A wardrobe door is stacked from four lying fields, each 510 high. Please design the white one, 80,000 a year. It must fit at any of the four heights. Datum: the field's lower edge and middle, on the rear face.

Edge profiles hold the ends in channels 17 wide, whose bottoms are 1357 apart. All fixings come from behind and go at most 9 mm deep:
- profiles, 4 mm wood screws: ±661, heights 100 and 410
- seam plates, 3.5 mm screws: 0, heights 25 and 485
- hangers, Euro screws for 5 mm holes, about ±585: 52 to either side at 482 and 398, and 20 to either side at 398
- lower guides, the same screws: ±585, heights 40 and 72
- height adjusters, 15 mm spigots 9 long: ±585, height 398

As top field it carries a 44 kg door on the two spigots. It may weigh 9 kg.

To fit any height, the panel carries the holes for every place in the door, all in the rear face; the front stays clean. That costs some drilling, but leaves one panel to make, pack and pick up.

It is 16 mm MDF, sawn, bored from one side on a router and painted white. Sixteen fits the 17 mm channel with 1 mm of play and weighs 1.356 × 0.509 × 0.016 × 750 = 8.3 kg; 19 mm would fit neither limit. The screw holes are 9.5 mm deep, just more than the screws need, and leave 6.5 mm of board in front.

The length of 1356 mm leaves 0.5 mm at each end. The height is 509.4 mm, so that stacked panels keep a 0.6 mm seam and don't add up past the door's height.

Each spigot presses with 216 N on 15 × 9 mm, only 1.6 MPa.

The model, in CadQuery:

```python
"""White panel."""

import cadquery as cq

HEIGHT = 2095
PITCH = 32
SYSTEM_D = 5
PILOT_D = 2.7
DOOR_W = 1360
DOOR_T = 16
DOOR_Z = 55
PANELS = 4
DOOR_H = HEIGHT - DOOR_Z
PANEL_L, PANEL_H, PANEL_SEAM = DOOR_W - 4, DOOR_H / PANELS, 0.6
DOOR_PILOT = 9.5
HANDLE_SCREW_X = 19
HANDLE_SCREW_Z = (100, PANEL_H - 100)  # on each panel
PLATE_SCREW = 25
GEAR_X = DOOR_W / 2 - 95  # hangers and lower guides, from the door's middle
ADJUSTER_Z = -112
SPIGOT_D = 15
SPIGOT_L = 9
HANGER_SCREWS = [(s * x, z) for s in (-1, 1) for x, z in ((52, -28), (52, ADJUSTER_Z), (20, ADJUSTER_Z))]
GUIDE_SCREW_Z = (40, 40 + PITCH)


def panel_holes():
    """Every panel has the holes for every place in a door, so that it fits at any of the four heights."""
    pilots = [(0, z) for z in (PLATE_SCREW, PANEL_H - PLATE_SCREW)]
    system, spigots = [], []
    for s in (-1, 1):
        pilots += [(s * (DOOR_W / 2 - HANDLE_SCREW_X), z) for z in HANDLE_SCREW_Z]
        system += [(s * GEAR_X + x, PANEL_H + z) for x, z in HANGER_SCREWS]
        system += [(s * GEAR_X, z) for z in GUIDE_SCREW_Z]
        spigots += [(s * GEAR_X, PANEL_H + ADJUSTER_Z)]
    return pilots, system, spigots


pilots, system, spigots = panel_holes()

result = (
    cq.Workplane("XZ")
    .moveTo(0, PANEL_H / 2)
    .rect(PANEL_L, PANEL_H - PANEL_SEAM)
    .extrude(DOOR_T)
    .pushPoints(pilots)
    .circle(PILOT_D / 2)
    .cutBlind(DOOR_PILOT)
    .pushPoints(system)
    .circle(SYSTEM_D / 2)
    .cutBlind(DOOR_PILOT)
    .pushPoints(spigots)
    .circle(SPIGOT_D / 2)
    .cutBlind(SPIGOT_L)
)
```
